- End fitting of a robot's tubular arm; it connects the tube to a joint's port.
- Datum: the port's face, z = 0.
- Port: recess 94 mm wide and 3.5 deep; twelve M4 threads on a 104 mm circle; one 3 mm dowel on it at 7.5°, standing out 3 mm.
- Tube: 84 mm outside, end face at z = 8.5, bored to 73 mm for 25 mm. Six countersunk M4 holes round it, 9 mm from its end.
- Two half covers, 113 mm wide inside, rest at z = 8.5 and are held by eight M2.5 screws at radius 49.5: at 15°, 75°, 105° and 165°, and opposite.
- A cable with its plugs passes through the middle.
- Bending and twist up to 200 N m each.
- 600 a year.

Under 200 N m the joint to the tube must not work loose, so the flange is both bonded and screwed. A 72.9 mm spigot, 24 mm long, leaves a glue line of 0.05 mm. In twist it carries 200,000 / (36.45 x 5,500) = 1 MPa. Six radial M4 threads, 17.5 mm above the port, hold it while the glue sets and back it up later.

At the port a 93.96 mm spigot centres the flange, and a 3.1 mm hole takes the dowel. In bending, the most loaded of the twelve M4 screws gets 2 x 200 / (12 x 0.052) = 640 N more, which is little for M4. The flange is 8.5 mm thick to meet the tube's end, and 112 mm wide to stay inside the covers.

The 58 mm bore passes the plugs and leaves a wall of 7.4 mm for the radial threads. The piece is turned from 6061-T6 and drilled from both faces. Eight M2.5 threads take the covers.

The model, in build123d:

```python
"""Arm flange."""

import math
from dataclasses import dataclass
from functools import cache
from typing import NamedTuple
from build123d import *

@dataclass(frozen=True)
class Joint:
    """A joint module. Its axis is z, with the output toward -z and the cap toward +z; the side port points along +x at z = 0."""

    name: str
    r: float  # housing and port
    out: float  # to the face that the output is bolted to
    port: float  # to the port's face
    top: float  # to the top of the cap
    rim_z: float  # slanted rim under the cap, on the axis
    rim_angle: float
    bead: float  # height of the cap's bead
    cap_edge: float
    screw: int  # thread, count and circle of the screw rings
    count: int
    port_circle: float
    pilot: float
    dowel: float
    ring_rim: float
    ring_t: float
    ledge: float  # heights over the port's face: of the hub's seat, and of the radial screws
    cone_z: float
    grip: float  # flange under the head of a port screw
    port_screw: int  # screw lengths
    gear_screw: int
    cone_screw: tuple  # thread and length of the coupling's radial screws
    hub_t: float
    hub_boss: float
    hub_dowel: tuple  # diameter, length, circle
    gear_d: float  # hat-type strain wave unit with crossed roller bearing
    gear_len: float
    race_len: float
    gear_circle: float
    spline_d: float
    out_circle: float
    out_count: int
    cam_d: float
    cam_len: float
    nose: float  # the shaft under the wave generator, and under the brake hub
    tail: float
    circlip: tuple  # DIN 471: groove, thickness, collar
    bearing: tuple  # bore, outside, width
    tube_bearing: tuple
    seal: tuple
    lip: float
    stator_d: float
    stator_len: float
    coil_head: float
    rotor_d: float
    slots: int
    poles: int
    rotor_bore: float
    tube: tuple  # outside, bore
    encoder_ring: tuple
    nonius: tuple  # pole pairs and pole width of the master track
    channel: float  # wire channel from the port to the boards
    plate_t: float
    plate_turn: float
    brake_hub: float
    slip_d: float  # outside of the slip spring and its preload ring
    star_d: float  # the star's ring, under its teeth
    solenoid_r: float
    teeth: int
    brake_angle: float
    encoder_angle: float
    posts: int
    post_r: float
    encoder_post_turn: float
    board_flat: float

    z_front = property(lambda j: -j.out + j.ring_t + JOINT_GAP)
    z_radial = property(lambda j: -j.out + j.cone_z)
    z_spline = property(lambda j: -j.out + j.hub_t)
    z_cam = property(lambda j: j.z_spline + 2)
    z_groove = property(lambda j: j.z_cam - j.circlip[1] - 0.1)
    z_collar = property(lambda j: j.z_groove - j.circlip[2])
    z_seal = property(lambda j: j.z_collar - 0.5 - j.seal[2])
    z_mouth = property(lambda j: -j.out + j.ledge - j.hub_boss)
    z_wall = property(lambda j: j.z_spline + j.gear_len)
    z_bearing = property(lambda j: j.z_wall + j.lip)
    z_floor = property(lambda j: j.z_bearing + j.bearing[2])
    z_stack = property(lambda j: j.z_floor + j.lip + j.coil_head)
    stack = property(lambda j: j.stator_len - 2 * j.coil_head)
    z_seat = property(lambda j: j.z_floor + j.lip + j.stator_len + 2)
    z_rear_bearing = property(lambda j: j.z_seat + 0.5)
    z_plate = property(lambda j: j.z_seat + j.plate_t)
    z_encoder = property(lambda j: j.z_plate + LONG_POST)
    z_drive = property(lambda j: j.z_plate + DRIVE_POST)
    top_post = property(lambda j: LONG_POST if j.posts == 4 else SHORT_POST)
    z_boss = property(lambda j: j.z_drive + BOARD_T + j.top_post)
    shaft_bore = property(lambda j: j.tube[0] + 1)
    room_r = property(lambda j: j.gear_d / 2)
    channel_x = property(lambda j: j.stator_d / 2 + 3.5)
    channel_z = property(lambda j: (-j.channel / 2 - 2, j.pilot / 2 - 3))
    slip_ring = property(lambda j: (j.slip_d, j.brake_hub - 4))
    pin_r = property(lambda j: j.solenoid_r - PIN_THROW)
    bus_x = property(lambda j: j.room_r - 7.5)
    rim = property(lambda j: Pos(0, 0, j.rim_z) * Rot(0, -j.rim_angle, 0))
    port_face = property(lambda j: Pos(j.port, 0, 0) * Rot(0, 90, 0))


LARGE = Joint("Large", r=59, out=74, port=66.5, top=82, rim_z=41.5, rim_angle=17, bead=6, cap_edge=6, screw=4, count=12, port_circle=104,
              pilot=94, dowel=3, ring_rim=2.4, ring_t=13.5, ledge=3, cone_z=7.5, grip=8.5, port_screw=16, gear_screw=30, cone_screw=(6, 12), hub_t=11.5, hub_boss=8.5, hub_dowel=(6, 10, 56),
              gear_d=110, gear_len=34, race_len=22, gear_circle=102, spline_d=85, out_circle=77, out_count=16, cam_d=61, cam_len=14, nose=28, tail=25, circlip=(26.6, 1.5, 2.1),
              bearing=(30, 42, 7), tube_bearing=(20, 27, 4), seal=(25, 32, 4), lip=2, stator_d=85, stator_len=36, coil_head=5, rotor_d=54, slots=18, poles=16, rotor_bore=33,
              tube=(20, 18), encoder_ring=(56, 40), nonius=(64, 1.28), channel=24, plate_t=6, plate_turn=25, brake_hub=50, slip_d=54, star_d=54, solenoid_r=36, teeth=8,
              brake_angle=90, encoder_angle=-90, posts=4, post_r=48, encoder_post_turn=12, board_flat=42)
PITCH = {1.6: 0.35, 2.5: 0.45, 3: 0.5, 4: 0.7, 5: 0.8, 6: 1, 8: 1.25, 10: 1.5}
CLEAR = {2.5: 2.9, 3: 3.4, 4: 4.5, 5: 5.5, 6: 6.6, 8: 9}
FIT = 0.04
LEAD_IN = 0.5
JOINT_GAP = 0.5
PILOT_LEN = 2.5
BOARD_T = 1.6
DRIVE_POST = 30
LONG_POST = 18
SHORT_POST = 10
PIN_THROW = 2
ARM_D, ARM_WALL, ARM_FLANGE_D, ARM_SPIGOT, ARM_PIN_Z, ARM_BORE = 84, 6, 112, 24, 9, 58
BELL_SCREW_R = 49.5
BELL_SCREWS = (15, 75, 105, 165)
FLIP = Rot(180, 0, 0)


class Holes(NamedTuple):
    """Like holes. Each place lies in a hole's mouth, with z out of the metal. Kinds: drill, tap, ream, flat (a counterbore)."""

    kind: str
    d: float
    depth: float
    places: list
    sink: float = 0
    pitch: float = 0

    lead = property(lambda h: h.pitch or PITCH[h.d])
    core = property(lambda h: round(h.d - h.lead + 0.001, 1))
    core_depth = property(lambda h: h.depth + 1.6 * h.lead)


def circle_of(d, count, start=0.0, on=Location()):
    """Places on a bolt circle."""
    return [on * Rot(0, 0, start + k * 360 / count) * Pos(d / 2, 0, 0) for k in range(count)]


def radial(r, z, count, start=0.0, on=Location()):
    """Places round a cylinder, facing outward."""
    return [place * Pos(0, 0, z) * Rot(0, 90, 0) for place in circle_of(2 * r, count, start, on)]


def corners(points):
    """An outline of (r, z) corners; a third number chamfers that corner."""
    out = []
    for before, point, after in zip([points[-1], *points], points, [*points[1:], points[0]]):
        if len(point) == 2:
            out.append(point)
            continue
        for other in (before, after):
            share = point[2] / math.dist(point[:2], other[:2])
            out.append((point[0] + (other[0] - point[0]) * share, point[1] + (other[1] - point[1]) * share))
    return out


def outline(points, plane=Plane.XZ):
    return Face(Wire.make_polygon([plane.from_local_coords(p) for p in corners(points)]))


def turned(points, mode=Mode.ADD):
    revolve(outline(points), Axis.Z, mode=mode)


def drill(all_holes):
    for h in all_holes:
        r = h.d / 2
        mouth = [(h.sink / 2 + 0.2, 0.2), (r, r - h.sink / 2)] if h.sink else [(r, 0.3)]
        floor = [(h.core / 2, -h.depth), (h.core / 2, -h.core_depth), (0, -h.core_depth)] if h.kind == "tap" else [(0, -h.depth)]
        with Locations(*h.places):
            add(Solid.revolve(outline([(0, 0.2), *mouth, (r, -h.depth), *floor]), 360, Axis.Z), mode=Mode.SUBTRACT)


def dowel_place(j, face=Location()):
    return circle_of(j.port_circle, 1, 90 / j.count, face)


def port_seats(j, face=Location()):
    return circle_of(j.port_circle, j.count, 0, face * Pos(0, 0, j.grip))


def dowel_socket(j, face=Location()):
    return Holes("drill", j.dowel + 0.1, 4, [place * FLIP for place in dowel_place(j, face)])


def pilot_profile(j, z, bore):
    """The spigot that enters a port, under the face at z."""
    return [(bore / 2, z - PILOT_LEN, LEAD_IN), ((j.pilot - FIT) / 2, z - PILOT_LEN, LEAD_IN), ((j.pilot - FIT) / 2, z)]


def arm_pins(r, z):
    return radial(r, z, 6)


def arm_flange_profile():
    j, spigot = LARGE, (ARM_D - 2 * ARM_WALL + 1 - 0.1) / 2
    return [*pilot_profile(j, 0, ARM_BORE), (ARM_FLANGE_D / 2, 0, 0.3), (ARM_FLANGE_D / 2, j.grip, 0.3), (spigot, j.grip), (spigot, j.grip + ARM_SPIGOT, 1), (ARM_BORE / 2, j.grip + ARM_SPIGOT, 1)]


def bell_screws(z):
    return [circle_of(2 * BELL_SCREW_R, 1, angle, Pos(0, 0, z))[0] for angle in BELL_SCREWS]


def arm_flange_holes():
    j = LARGE
    return [Holes("drill", CLEAR[j.screw], j.grip, port_seats(j)), dowel_socket(j),
            Holes("tap", 2.5, j.grip + 1, [Rot(0, 0, turn) * place for turn in (0, 180) for place in bell_screws(j.grip)]),
            Holes("tap", 4, 10, arm_pins(ARM_D / 2 - ARM_WALL + 0.5, j.grip + ARM_PIN_Z))]


@cache
def make_arm_flange():
    """Bonded and screwed into the tube, and bolted to a large port."""
    with BuildPart() as part:
        turned(arm_flange_profile())
        drill(arm_flange_holes())
    return part.part


result = make_arm_flange()
```
